The travelling body of a pneumatic slide holds its cylinder and bearings and carries a gripper on its front. Places are x from the centreline, y behind the front face, z from the bottom. The piston, for a 16 mm bore, works at y 10; gland (10 mm), stroke, piston and plug (8.5 mm at full width) fill 79 mm, and gland and plug have flanges 17.7 x 1.5 mm. Guide rods of 8 mm run at x ±17.25, y 12, each in two ball bushes 15 x 24 mm, the first starting at z −2.5. The gripper needs 2.5 mm dowels at x −12, z 15 and x 12, z 41, and M3 x 25 screws from behind at x ±10.5, z 48.5. Plates close both ends. Air at 8 bar arrives through M5 fittings and must limit the speed to about 260 mm/s. A 4 mm round switch reads the piston. A cable clamp, 5 mm thick, is held by an M3 x 10 screw on the right rear corner at z 15. Yearly need: 500.

Cylinder, bushes and gripper face must all be parallel, so I put them in one block of 6063-T6. It is extruded with the C-slot for the switch and the slanted rear corners, then sawn to 79 mm. With the front face as datum, the 16 mm H8 bore and the 15 mm bush seats are bored in one set-up. The bore is honed, hard anodised and polished.

The block is 52.5 x 26.5 mm. That leaves 2 mm in front of the cylinder and 1.9 mm between it and the bushes, where 8 bar gives about 0.8 × 8/1.9 = 3.4 MPa. The thinnest wall is the 0.8 mm between the cylinder and the holes for the gripper's screws; there the same sum gives 0.8 × 8/0.8 = 8 MPa, still little for 6063-T6.

Both M5 ports are in the rear, at 12.5 and 68.5 mm, just inside the gland and beside the plug's nose. They stand 3.5 mm to one side of centre and the switch slot 3.5 mm to the other. Each port ends in a 0.6 mm orifice, which throttles the exhaust. The gripper's screws are sunk 7.5 mm, so 6 mm of thread reaches the gripper.

CAD program (OpenSCAD, mm):

```openscad
// Slide housing. Its front face lies at y = 11.5, so y is 11.5 more here than in the brief.

$fn = 96;
eps = 0.01;

PLATE_T = 4;  // end plate and housing cover
BODY_H = 55;
GASKET_T = 1;
HEAD_H = 23;
HOUSING_H = BODY_H + GASKET_T + HEAD_H;
BODY_Y = 11.5;
HOUSING_X = 26.25;
REAR_Y = 38;
REAR_X = 14.5;  // ends of the housing's slanted rear faces
SIDE_Y = 28;
BIG_EDGE = 1;
LINE_Y = 19.2;  // fine groove along the housing's sides
LINE_DEPTH = 0.25;
SLOT_D = 4.2;  // C-slot for 4 mm round cylinder switches
SLOT_MOUTH = 3.1;
SLOT_SINK = 2;
REAR_SLOT_X = 3.5;
M3 = 3;
M5 = 5;
M3_CORE = 2.5;
M5_CORE = 4.2;
M3_CLEAR = 3.4;
PAN_SINK = 2.5;
CAP_BORE = 5.8;
SHORT_SCREW = 10;
THREAD_SPARE = 1;  // thread past a screw's tip
DRILL_SPARE = 1.2;  // hole past the thread
PLATE_THREAD = SHORT_SCREW - (PLATE_T - PAN_SINK) + THREAD_SPARE;
COVER_THREAD = SHORT_SCREW - PLATE_T + THREAD_SPARE;
CROSS_SINK = 7.5;
DOWEL_SEAT = 4.5;
DOWEL_SLIP = 2.53;

function pair(x, y) = [[-x, y], [x, y]];

COVER_SCREWS = concat(pair(12.8, 14.3), pair(10.1, 35.1));
HOUSING_SCREWS = concat(pair(10, 14.5), pair(10, 33.5));
CROSS_SCREWS = pair(10.5, 48.5);  // x, and height on the housing
CROSS_DOWELS = [[-12, 15], [12, 41]];  // likewise; they set the gripper on the slide
BORE = 16;
FLANGE_SEAT_D = 18;
FLANGE_SEAT_H = 1.6;
LEAD_IN = 0.3;
GUIDE_Y = 23.5;
SLIDE_Y = 21.5;  // the cylinder stands forward, which leaves the rear wall deep enough for the ports
GUIDE_X = 17.25;
GUIDE_RODS = pair(GUIDE_X, GUIDE_Y);
ROD_WAY = 8.5;
BUSH_D = 15;
BUSH_L = 24;
BUSH_END_PLAY = 0.3;
PLATE_RECESS = 2.5;
BUSH_SEAT = 2 * BUSH_L - PLATE_RECESS + BUSH_END_PLAY;
SLIDE_PORTS = [12.5, 68.5];
PORT_X = -3.5;
PORT_THREAD = 6.2;  // M5 to ISO 16030: 4.5 of full thread, and the tap's lead
ORIFICE = 0.6;
CLAMP_AT = 2.2;  // the cable clamp's screw: along the slanted right face from the rear,
CLAMP_Z = 15;    // and up the housing
CLAMP_T = 5;
CLAMP_THREAD = SHORT_SCREW - CLAMP_T + THREAD_SPARE;

// The whole outline, anticlockwise, from its half at +x.
function both_sides(half) =
    concat(half, [for (i = [len(half) - 1 : -1 : 0]) [-half[i][0], half[i][1]]]);

// Half the section of a round piece about z, through [diameter, z] points.
module section(points) {
    polygon([for (p = points) [p[0] / 2, p[1]]]);
}

// A tapped hole down from z = 0, d across to the thread's depth and drilled on at the core size.
module blind_hole(d, thread, core) {
    point = core / 2 * tan(20);
    deep = thread + DRILL_SPARE;
    rotate_extrude()
        section([[0, eps], [0, -deep - point], [core, -deep], [core, -thread], [d, -thread], [d, eps]]);
}

// A plain hole down from z = 0.
module hole(d, depth) {
    translate([0, 0, -depth])
        cylinder(d = d, h = depth + eps);
}

// These place a hole in a face, with its +z pointing out of the housing.
module in_underside(places) {
    for (p = places)
        translate([p[0], p[1], 0]) rotate([180, 0, 0]) children();
}

module in_top(places) {
    for (p = places)
        translate([p[0], p[1], HOUSING_H]) children();
}

module in_front(places) {
    for (p = places)
        translate([p[0], BODY_Y, p[1]]) rotate([90, 0, 0]) children();
}

module in_rear(places) {
    for (p = places)
        translate([p[0], REAR_Y, p[1]]) rotate([-90, 0, 0]) children();
}

SHOULDER = [[HOUSING_X - BIG_EDGE, BODY_Y], [HOUSING_X, BODY_Y + BIG_EDGE]];
BACK = [[HOUSING_X, SIDE_Y], [REAR_X, REAR_Y]];
SLANT = (BACK[0] - BACK[1]) / norm(BACK[0] - BACK[1]);

module in_clamp_seat() {
    at = BACK[1] + SLANT * CLAMP_AT;
    translate([at[0], at[1], CLAMP_Z])
        rotate([0, 90, atan2(SLANT[0], -SLANT[1])])
            children();
}

// A C-slot that opens toward +y, in a face through the origin.
module switch_slot() {
    translate([0, -SLOT_SINK]) circle(d = SLOT_D);
    square([SLOT_MOUTH, 2 * SLOT_SINK], center = true);
}

module housing_profile() {
    line = [
        [HOUSING_X, LINE_Y - LINE_DEPTH],
        [HOUSING_X - LINE_DEPTH, LINE_Y],
        [HOUSING_X, LINE_Y + LINE_DEPTH]
    ];
    difference() {
        polygon(both_sides(concat(SHOULDER, line, BACK)));
        translate([REAR_SLOT_X, REAR_Y]) switch_slot();
    }
}

// The length of a 30 degree lead-in for a seal.
function ramp(step) = step / tan(30);

// The honed bore, with a seat for a flange and a lead-in for the seals at each end.
module cylinder_bore(length) {
    end = [
        [0, -eps],
        [FLANGE_SEAT_D, -eps],
        [FLANGE_SEAT_D, FLANGE_SEAT_H],
        [BORE + 2 * LEAD_IN, FLANGE_SEAT_H],
        [BORE, FLANGE_SEAT_H + ramp(LEAD_IN)]
    ];
    rotate_extrude()
        section(concat(end, [for (i = [len(end) - 1 : -1 : 0]) [end[i][0], length - end[i][1]]]));
}

module housing() {
    ports = [for (z = SLIDE_PORTS) [PORT_X, z]];
    difference() {
        linear_extrude(HOUSING_H) housing_profile();

        translate([0, SLIDE_Y, 0]) cylinder_bore(HOUSING_H);

        in_underside(GUIDE_RODS) {
            hole(ROD_WAY, HOUSING_H + eps);
            hole(BUSH_D, BUSH_SEAT);
        }
        in_underside(HOUSING_SCREWS) blind_hole(M3, PLATE_THREAD, M3_CORE);
        in_top(COVER_SCREWS) blind_hole(M3, COVER_THREAD, M3_CORE);
        in_clamp_seat() blind_hole(M3, CLAMP_THREAD, M3_CORE);

        in_rear(ports) {
            blind_hole(M5, PORT_THREAD, M5_CORE);
            hole(ORIFICE, REAR_Y - SLIDE_Y);
        }
        in_rear(CROSS_SCREWS) {
            hole(M3_CLEAR, REAR_Y - BODY_Y + eps);
            hole(CAP_BORE, CROSS_SINK);
        }
        in_front(CROSS_DOWELS) hole(DOWEL_SLIP, DOWEL_SEAT);
    }
}

housing();
```
